This piece closes the belly of a stuffed toy from inside. The belly cloth has a slot 100 mm long and 3 mm wide, through which a sound unit is taken out by hand. Sizes are in mm from the slot's middle, x across it, z up from the cloth's inner face.

- On one side of the slot a loop tape is sewn to the belly, from x = 2 to 18 and as long as the slot. A hook tape lies on it, and the pair is 2.4 thick.
- The piece must carry the hook tape, cover the slot along its whole length, and lift away with the tape.
- A care label begins at x = 20 and must stay free.
- On the other side there is room to x = −31.
- The sound unit rests on top, so the piece must be thin and without hard edges.

Yearly need: 10,000.

The hook tape has to be held from the far side of the slot, so the placket is a flap. One edge is sewn down beyond the slot, and the other carries the tape. It is lining cloth 1 mm thick, a plain strip cut on a steel-rule die. Cloth bends open freely and gives the unit a soft bed.

The strip has three parts. A 12 mm foot, from x = −19 to −7, lies flat on the belly and gives width for the stitching. A 7 mm ramp then climbs the 2.4 mm thickness of the two tapes. The last 18 mm runs level over them and ends with the tapes at x = 18, which leaves 2 mm to the label. Without the ramp, the closed tapes would pull at the foot's seam.

Both folds are soft, with a 1.5 mm inside radius. The strip is 100 mm long, as long as the slot, so it covers the slot from end to end. It doesn't shut it off there: under the ramp a wedge up to 2.4 mm high stays open at each end.

The part in OpenSCAD (millimetres):

```openscad
// Placket.

$fn = 96;

PLUSH = 1.0;  // short plush with its pile, and lining cloth
OPENING_L = 100;
TAPE_W = 16;  // hook and loop tape
TAPE_T = 1.2;
TAPE_X = 10;
PLACKET_W = 12;
PLACKET_RAMP = 7;
PLACKET_LIFT = 2 * TAPE_T;
FOLD_R = 1.5;  // inside a fold of lining cloth

function unit(v) = v / norm(v);
function left(v) = [-v.y, v.x];

// The arc at corner b between a and c, moved to the left of the line by shift.
function bend(a, b, c, r, shift) =
    let (
        u = unit(b - a),
        v = unit(c - b),
        turn = atan2(cross(u, v), u * v),
        heading = atan2(u.y, u.x),
        centre = b - u * r * tan(abs(turn) / 2) + sign(turn) * r * left(u),
        steps = ceil($fn * abs(turn) / 360)
    )
    [for (i = [0 : steps])
        let (h = heading + turn * i / steps)
        centre + (shift - sign(turn) * r) * [-sin(h), cos(h)]];

// One face of the cloth, from the first corner to the last.
function side(corners, r, shift) =
    let (n = len(corners) - 1)
    [
        corners[0] + shift * left(unit(corners[1] - corners[0])),
        for (i = [1 : n - 1])
            each bend(corners[i - 1], corners[i], corners[i + 1], r, shift),
        corners[n] + shift * left(unit(corners[n] - corners[n - 1]))
    ];

// The edge of a cloth whose middle is folded along these corners.
module folded(corners, thickness = PLUSH, radius = FOLD_R) {
    r = radius + thickness / 2;
    upper = side(corners, r, thickness / 2);
    lower = side(corners, r, -thickness / 2);
    polygon(concat(lower, [for (i = [len(upper) - 1 : -1 : 0]) upper[i]]));
}

PLACKET_LINE = [
    for (p = [
        [-PLACKET_RAMP - PLACKET_W, 0],
        [-PLACKET_RAMP, 0],
        [0, PLACKET_LIFT],
        [TAPE_X + TAPE_W / 2, PLACKET_LIFT]
    ]) p + [0, PLUSH / 2]
];

module placket() {
    rotate([90, 0, 0])
        linear_extrude(height = OPENING_L, center = true)
            folded(PLACKET_LINE);
}

placket();
```
